Where a robot's harness enters its base, something must hold the bundle so that movement above never reaches the connectors below. The bundle is 23 mm across and hangs on a vertical axis, our datum, through a 56 mm hole in a flat cast deck. Two M4 threads, 10 mm deep, open in the deck's underside 38 mm from that axis and 8 mm to either side of the centre line. A cable tie 3.6 mm wide goes round the bundle about 12 mm below the deck, and the harness can pull down with 50 N. The space is dry and closed; we build 300 robots a year.

The screws sit 38 mm from the bundle's axis, outside the hole, so the bracket has to reach inward and then turn down beside the cables. One bend does that: a foot 32 mm long under the deck and a leg 19 mm deep, both 28 mm wide.

The leg's face stands 12 mm from the axis, 0.5 mm clear of the bundle, so the tie draws the cables against a flat face. Two slots of 2.5 x 5 mm, 12 mm below the deck, take the tie and stop it sliding down.

The foot is most stressed at its two 4.5 mm screw holes. There 50 N × 38 mm acts on 19 mm of remaining width. In 2 mm sheet that is 150 MPa, below the yield of 304.

Stainless sheet needs no coating after laser cutting, and tumbling takes the burrs off the edges near the cables.

The part in build123d (millimetres):

```python
"""Tie bracket. The harness is tied to its leg, just below the deck."""

from build123d import *

CUT = Mode.SUBTRACT
CENTRE = [(0, 0)]
CLEAR = {3: 3.4, 4: 4.5, 5: 5.5, 6: 6.6, 8: 9.0, 10: 11.0}  # ISO 273 medium clearance holes


def pairs(*points):
    """Each point and its twin across the X axis."""
    return [(x, side * y) for x, y in points for side in (1, -1)]


TIE_BOLTS, TIE_R = pairs((-38, 8)), 12
SHEET = 2
TIE_BRACKET, TIE_SLOT, TIE_DROP = (28, 32, 19), (2.5, 5), 12  # width, foot, leg


def rounds(d, z0, z1, at=CENTRE, mode=Mode.ADD):
    with Locations(*[(x, y, (z0 + z1) / 2) for x, y in at]):
        Cylinder(d / 2, abs(z1 - z0), mode=mode)


def bent_strip(points, width, plane, thickness, radius=None):
    """Sheet bent along a middle line; the inner radius is one thickness if none is given."""
    with BuildSketch(plane, mode=Mode.PRIVATE) as s:
        with BuildLine():
            FilletPolyline(*points, radius=(radius or thickness) + thickness / 2)
        trace(line_width=thickness)
    extrude(s.sketch, width / 2, both=True)


width, foot, leg = TIE_BRACKET
x = -TIE_R - SHEET / 2
with BuildPart() as p:
    bent_strip([(-TIE_R - foot, -SHEET / 2), (x, -SHEET / 2), (x, -leg)], width, Plane.XZ, SHEET)
    rounds(CLEAR[4], -SHEET, 0, TIE_BOLTS, CUT)
    with Locations(*[(x, y, -TIE_DROP) for _, y in TIE_BOLTS]):
        Box(2 * SHEET, *TIE_SLOT, mode=CUT)

result = p.part
```
